Please design the fixed housing for the single pivot of a hand-lever shear. It is joined permanently into a mild steel web and pad, together 22.2 mm thick, through a 50.3 mm hole.

Datum is the web's back face. Behind it, at 9 mm, the housing meets a flat bronze thrust washer, 60 mm outside and 30.2 mm inside. In front, at 50 mm, it seats the 39 mm flange of a bronze bush. That bush, its 3.5 mm flange included, and a plain one, sunk 1 mm under the thrust face, are each 25 mm long and 32 mm outside, pressed in, and carry a 25 mm shaft.

A spring clamps the two end faces towards each other with 6.3 kN. The shaft pushes across the axis with up to 8.3 kN, and cutting tips it with about 100 N m. The arm swings 35 degrees, ten times a minute. 1,000 a year.

The housing must be welded and yet hold a true bore, so it is turned from S235 and finished after welding. Facing and boring in one setting then make the thrust face square to the bushes.

A 50 mm spigot, 50 mm long, passes through web and pad from behind. A flange 60 mm in diameter and 9 mm thick stops against the web and backs the thrust washer to its full outside diameter. That width matters: 6.3 kN at a 30 mm radius resists 189 N m of tipping, against the 100 N m expected.

One 32 mm bore runs right through, so both bush seats are cut in line. It leaves a 9 mm wall in the spigot. With a bush at each end, their middles are 36.5 mm apart. Chamfers of 0.8 mm at both mouths lead the bushes in, and a 1 mm chamfer breaks the spigot's front edge.

The model, in FreeCAD:

```python
"""Pivot boss."""

import FreeCAD as App
import Part
from FreeCAD import Vector

BOSS_D = 50
BOSS_FRONT = 50
THRUST_D, BOSS_FLANGE = 60, 9
BUSH_D = 32
LEAD_IN = 0.8

boss = Part.makeCylinder(BOSS_D / 2, BOSS_FRONT)
top_rim = [e for e in boss.Edges if abs(e.CenterOfMass.z - BOSS_FRONT) < 1e-4]
boss = boss.makeChamfer(1, top_rim)

flange = Part.makeCylinder(THRUST_D / 2, BOSS_FLANGE, Vector(0, 0, -BOSS_FLANGE))
boss = boss.fuse(flange).removeSplitter()

bore = Part.makeCylinder(BUSH_D / 2, BOSS_FRONT + BOSS_FLANGE + 2, Vector(0, 0, -BOSS_FLANGE - 1))
boss = boss.cut(bore)

bore_rims = [
    e for e in boss.Edges
    if isinstance(e.Curve, Part.Circle) and abs(e.Curve.Radius - BUSH_D / 2) < 1e-4
]
boss = boss.makeChamfer(LEAD_IN, bore_rims)

result = boss
Part.show(result)
```
